On a palletizing arm, each of two shoulder drives has a reducer bolted into a cast cheek and a servo motor outside it. This part joins motor to reducer and closes the grease room. Distances run outward from the reducer's rim.

- Reducer: rim 270 mm across, 28 mm thick; spigot 200 mm, 10 mm long, with an O-ring. Sixteen M10 screws on a 248 mm circle pass through this part and the rim into the cheek.
- Cheek: recess of 272 mm, whose mouth is at 17 mm.
- Motor: face at 49 mm, 150 mm square, pilot 130 x 5 mm, four M10 screws on 165 mm, 13.5 kg. This joint must be grease-tight.
- The input gear, 42 mm across, runs through the middle.
- Grease is filled from the motor's side, through an M10 x 1 plug.
- The screws hold the reducer against 4,900 N m.

Needed: 300 a year.

Sixteen screws share the reducer's reaction: 4,900 / 0.124 / 16 = 2.5 kN each, held by friction under their clamp. The cover therefore has to be a stiff washer as well as a motor mount. Grey iron suits that. A casting turned all over saves cutting a 272 mm disc down to its boss, 300 times a year.

The flange is 17 mm thick and ends flush with the cheek. Above it stands a 220 mm boss, wide enough for the motor's corners and 6 mm clear of the screw heads.

Both bores are turned on one axis. The 200 mm bore opens with a 20° cone, so that the reducer's O-ring slides in uncut. The 130 mm bore has a recess at its mouth for the motor's O-ring. Between them a 190 mm room holds grease. The filling port enters that room beside the motor, with a faced seat for its plug.

The part in CadQuery (millimetres):

```python
"""Reducer cover."""

import math
import cadquery as cq

LEAD_IN = 0.5  # chamfer on seats, spigots and shaft ends
DRILL_POINT = 140
PLUG = 10
PLUG_SEAT = 16
GLAND_DEPTH = 1.55
GLAND_WIDTH = 2.7
CORD_MOUTH, CORD_ANGLE = 1.2, 20  # the cone through which an O-ring enters its bore

SERVO_PILOT, SERVO_PCD = 130, 165
REDUCER_RIM_TO, REDUCER_SPIGOT = 76, 200
REDUCER_PCD, REDUCER_SCREWS = 248, 16
SCREW_CLEAR = 11  # M10, ISO 273, medium
TAP, TAP_PITCH, TAP_DEPTH = 10, 1.5, 19
TAP_CORE = 8.5

CHEEK_OUT = 193
OUTPUT_FACE = 100  # of both reducers, from the arm's middle plane, as are CHEEK_OUT, COVER_SEAT and MOTOR_FACE; the part's own z = 0 is the reducer's rim
COVER_SEAT = OUTPUT_FACE + REDUCER_RIM_TO
COVER, COVER_BOSS, MOTOR_FACE = 272, 220, 225
COVER_FLANGE, COVER_HEIGHT = CHEEK_OUT - COVER_SEAT, MOTOR_FACE - COVER_SEAT
COVER_ROOM = 22
BOSS_BEVEL = 3

rim = (COVER - 0.2) / 2
boss = COVER_BOSS / 2
spigot = REDUCER_SPIGOT / 2
room = 190 / 2
pilot = SERVO_PILOT / 2
gland = pilot + GLAND_WIDTH
gland_floor = COVER_HEIGHT - GLAND_DEPTH

# The half section (radius, z), counter-clockwise, with its outer corners chamfered
section = [
    (rim - LEAD_IN, 0),
    (rim, LEAD_IN),
    (rim, COVER_FLANGE - LEAD_IN),
    (rim - LEAD_IN, COVER_FLANGE),
    (boss, COVER_FLANGE),
    (boss, COVER_HEIGHT - BOSS_BEVEL),
    (boss - BOSS_BEVEL, COVER_HEIGHT),
    (gland + LEAD_IN, COVER_HEIGHT),
    (gland, COVER_HEIGHT - LEAD_IN),
    (gland, gland_floor),
    (pilot + LEAD_IN, gland_floor),
    (pilot, gland_floor - LEAD_IN),
    (pilot, COVER_ROOM + LEAD_IN),
    (pilot + LEAD_IN, COVER_ROOM),
    (room, COVER_ROOM),
    (room, 12 + LEAD_IN),
    (room + LEAD_IN, 12),
    (spigot, 12),
    (spigot, CORD_MOUTH / math.tan(math.radians(CORD_ANGLE))),
    (spigot + CORD_MOUTH, 0),
]
cover = cq.Workplane("XZ").polyline(section).close().revolve(360, (0, 0), (0, 1))

flange_face = cq.Workplane("XY", origin=(0, 0, COVER_FLANGE))
motor_face = cq.Workplane("XY", origin=(0, 0, COVER_HEIGHT))

# Screw holes in the flange
cover = (
    cover.copyWorkplane(flange_face)
    .polarArray(REDUCER_PCD / 2, 0, 360, REDUCER_SCREWS)
    .hole(SCREW_CLEAR)
)

# Tapped holes for the servo, with the core drill's point
core_depth = TAP_DEPTH + 3 * TAP_PITCH
core_tip = core_depth + TAP_CORE / 2 / math.tan(math.radians(DRILL_POINT / 2))
tap = (
    cq.Workplane("XZ")
    .polyline([
        (0, -core_tip),
        (TAP_CORE / 2, -core_depth),
        (TAP_CORE / 2, -TAP_DEPTH),
        (TAP / 2, -TAP_DEPTH),
        (TAP / 2, 0.01),
        (0, 0.01),
    ])
    .close()
    .revolve(360, (0, 0), (0, 1))
    .translate((SERVO_PCD / 2, 0, COVER_HEIGHT))
)
for k in range(4):
    cover = cover.cut(tap.rotate((0, 0, 0), (0, 0, 1), 45 + 90 * k))

# Plug port into the room
cover = (
    cover.copyWorkplane(motor_face)
    .pushPoints([(0, 176 / 2)])
    .cboreHole(PLUG, PLUG_SEAT, 4)
)

result = cover
```
